- A folded drone arm must stay put in a van. This part, on the next arm's hinge, catches the lamp at its tip and lets go by hand.
- Datum: the middle of a flat upright seat, 17 mm high, with M3 threads 7 mm above and below; x along the seat, y negative outward. Above and below the seat the hinge falls away at 45°.
- The lamp's axis is level with the datum. At rest its base is at x = -2, y = -33, and it points at 45° toward the seat and +x; its nearest edge stops 4 mm from it.
- The lamp is 20 mm long, with eight guard ribs, 2.6 mm wide, that reach 21.6 mm from its axis, one at the very bottom. It arrives moving sideways, square to its axis.
- Two ears hang 30 mm below the axis in its first 6 mm.
- The arm may droop 4 mm.
- Release: 25 to 40 N, thousands of times.
- Sun, pesticide, washing.
- 4,000 a year.

Something has to spring thousands of times without a separate spring, so the clip is one acetal moulding. Acetal is slippery and recovers well from small strains. Plain acetal turns brittle in the sun, so it must be a black UV-stabilised grade.

A 4 mm back lies on the seat and is also the lamp's stop. A hood 16.6 mm above the axis limits how far the lamp can lift. The lower jaw, 3.4 mm thick, turns 45° to follow the lamp's path and passes beside the ears.

The catch on the jaw rises to 18.4 mm below the axis, so the bottom rib has to push it down by 21.6 - 18.4 = 3.2 mm. At an estimated 7.5 N/mm that is 24 N. The holding slope is 45°; with friction the arm lets go at about 33 N, if the lamp cannot lift. The entry slope is only 28°, so closing is easier. Its lip starts 26.4 mm below the axis, which picks up a lamp drooping by 4.8 mm.

The hood has to be that low. It reaches 17 mm from the seat and misses the top rib, which stays 18 mm away; its flat part can only hold down the next rib, (21.6 + 1.3) × sin 45° = 16.2 mm above the axis. A hood at 24 mm, as far above the axis as the jaw is below it, would let the lamp lift 24 - 16.2 = 7.8 mm, but 3.2 mm frees it from the catch, and a bump in the van could let the arm go. At 16.6 mm the hood leaves 0.4 mm of lift and 2.8 mm of catch, which lets go at about 33 × 2.8 / 3.2 = 29 N.

A lamp that rides up over the catch brings that rib in at 16.2 + 3.2 = 19.4 mm, so the hood's outer edge has a 3 mm bevel, which starts at 19.6 mm. As the lamp is pulled out over the catch, the rib's end goes from 9 to 12 mm from the seat, so the hood is flat out to 14 mm and the bevel lies beyond.

The jaw's estimated strain is 0.8 %; wear and release force remain to be tested.

The model, in FreeCAD:

```python
"""Arm clip."""

import FreeCAD as App
import Part
from FreeCAD import Vector
import math

ARM_Z = 522
ARM_ANGLES = (45, 135, 225, 315)
MOTOR_R = 700
PIN_R, PIN_Y = 335, 34  # fold pin: from the centre, and beside the tube
BLOCK_FLATS = 53
CLIP_X, CLIP_WIDTH, CLIP_BACK, CLIP_SCREW_Z, CLIP_DRAFT = 5, 12, 4, 7, 0.6
CLIP_JAW, CLIP_JAW_T, CLIP_HOOD, CLIP_LIP = 24, 3.4, 17, 2.4
CLIP_ROOF, CLIP_BEVEL = 16.6, 3  # the hood's underside keeps the lamp down on the catch; the bevel leads its upper rib in
PIP_ALONG, PIP_BESIDE, PIP_TIP, PIP_W = 12, 5.2, 18.4, 3  # the catch, behind the folded lamp's lowest rib
PIP_HOLD, PIP_LEAD = 45, 28  # its slopes along the lamp's path
POD_END = 44
LAMP_LENGTH = 20
LAMP_RIB_R = 21.6


def tan(degrees):
    return math.tan(math.radians(degrees))


def place(x, y, z, angle=0):
    return App.Placement(Vector(x, y, z), App.Rotation(Vector(0, 0, 1), angle))


def spot(frame, *point):
    return tuple(round(v, 3) for v in frame.multVec(Vector(*point)))


BODY = place(0, 0, ARM_Z)
ARMS = [BODY * place(0, 0, 0, angle) for angle in ARM_ANGLES]
HINGES = [arm * place(PIN_R, 0, 0) for arm in ARMS]
CLIP_SEAT = place(CLIP_X, CLIP_X * tan(1.5) - BLOCK_FLATS / 2, 0, 1.5)  # on the hinge's drafted flat
LAMP_TIP = Vector(MOTOR_R + POD_END + LAMP_LENGTH - PIN_R, LAMP_RIB_R - PIN_Y, 0)
FOLD = round(math.degrees(math.acos((BLOCK_FLATS / 2 + CLIP_BACK - PIN_R) / LAMP_TIP.Length) - math.atan2(LAMP_TIP.y, LAMP_TIP.x)), 2)
FOLDED_LAMP = (HINGES[1] * CLIP_SEAT).inverse() * HINGES[0] * place(0, PIN_Y, 0, FOLD) * place(MOTOR_R + POD_END - PIN_R, -PIN_Y, 0)
PIP = spot(FOLDED_LAMP, PIP_ALONG, -PIP_BESIDE, 0)[:2]


def outline(points):
    return Part.makePolygon(points + points[:1])


CLIP_BEND_Y = PIP[0] + PIP[1]  # the lower jaw turns 45 degrees, along the path of the lamp that it catches


def side_section(x):
    """The clip's side profile at x, drawn in by the draft."""
    inset = abs(x) * tan(CLIP_DRAFT)
    bevel = inset * tan(22.5)
    under, top = -CLIP_JAW - CLIP_JAW_T + inset, CLIP_ROOF + CLIP_BACK - inset
    outer, inner = 2 - inset, 2 + inset
    corners = [
        (-inset, under, outer),
        (-inset, top, outer),
        (-CLIP_HOOD + inset, top, 0),
        (-CLIP_HOOD + inset, CLIP_ROOF + CLIP_BEVEL + bevel, 0),
        (CLIP_BEVEL - CLIP_HOOD + bevel, CLIP_ROOF + inset, 0),
        (-CLIP_BACK + inset, CLIP_ROOF + inset, inner),
        (-CLIP_BACK + inset, -CLIP_JAW - inset, inner),
        (CLIP_BEND_Y - 1 + inset, -CLIP_JAW - inset, 0),
        (CLIP_BEND_Y - 1 + inset, under, 0),
    ]
    points = [Vector(x, y, z) for y, z, r in corners]
    bends = []
    for i, point in enumerate(points):
        r = corners[i][2]
        before = (points[i - 1] - point).normalize()
        after = (points[(i + 1) % len(points)] - point).normalize()
        middle = point + (before + after) * (r * (1 - math.sqrt(0.5)))
        bends.append((point + before * r, middle, point + after * r, r))
    edges = []
    for i, (start, middle, end, r) in enumerate(bends):
        if r:
            edges.append(Part.Arc(start, middle, end).toShape())
        edges.append(Part.LineSegment(end, bends[(i + 1) % len(bends)][0]).toShape())
    return Part.Wire(edges)


def jaw_section(y, top):
    """Across the lower jaw, with draft to both sides of its middle line."""
    half, x = CLIP_WIDTH / 2, CLIP_BEND_Y - y
    lean, bottom = half * tan(CLIP_DRAFT), top - CLIP_JAW_T
    return outline([
        Vector(x, y, bottom),
        Vector(x + half, y, bottom + lean),
        Vector(x + half, y, top - lean),
        Vector(x, y, top),
        Vector(x - half, y, top - lean),
        Vector(x - half, y, bottom + lean),
    ])


def arm_clip_moulding():
    """The jaw gives 3.2 mm at 7.5 N/mm and 0.8 % of strain, and lets the folded arm go at about 33 N, or 29 N if the lamp lifts to the hood."""
    rise = CLIP_JAW - PIP_TIP
    hold, lead = (1 / tan(slope) / math.sqrt(2) for slope in (PIP_HOLD, PIP_LEAD))
    crest = (PIP[1], PIP[1] - 0.8)
    lip = crest[1] - rise * lead

    side = [
        (crest[0] + (rise + 1) * hold, -CLIP_JAW - 1),
        (crest[0], -PIP_TIP),
        (crest[1], -PIP_TIP),
        (lip, -CLIP_JAW),
        (lip, -CLIP_JAW - 1),
    ]
    catch = Part.Face(outline([Vector(CLIP_BEND_Y - y - PIP_W / 2, y, z) for y, z in side])).extrude(Vector(PIP_W, 0, 0))

    clip = Part.makeLoft([side_section(x) for x in (-CLIP_WIDTH / 2, 0, CLIP_WIDTH / 2)], True, True)
    clip = clip.cut(Part.makeBox(40, 20, 80, Vector(-20, CLIP_BEND_Y - 20, -40)))
    jaw = Part.makeLoft([
        jaw_section(CLIP_BEND_Y, -CLIP_JAW),
        jaw_section(lip, -CLIP_JAW),
        jaw_section(lip - CLIP_LIP * lead, -CLIP_JAW - CLIP_LIP),
    ], True, True)
    return clip.fuse(jaw).removeSplitter().fuse(catch).removeSplitter()


def make_arm_clip():
    clip = arm_clip_moulding()
    for z in (-CLIP_SCREW_Z, CLIP_SCREW_Z):
        clip = clip.cut(Part.makeCylinder(3.4 / 2, CLIP_BACK + 2, Vector(0, -CLIP_BACK - 1, z), Vector(0, 1, 0)))
    return clip


result = make_arm_clip()
Part.show(result)
```
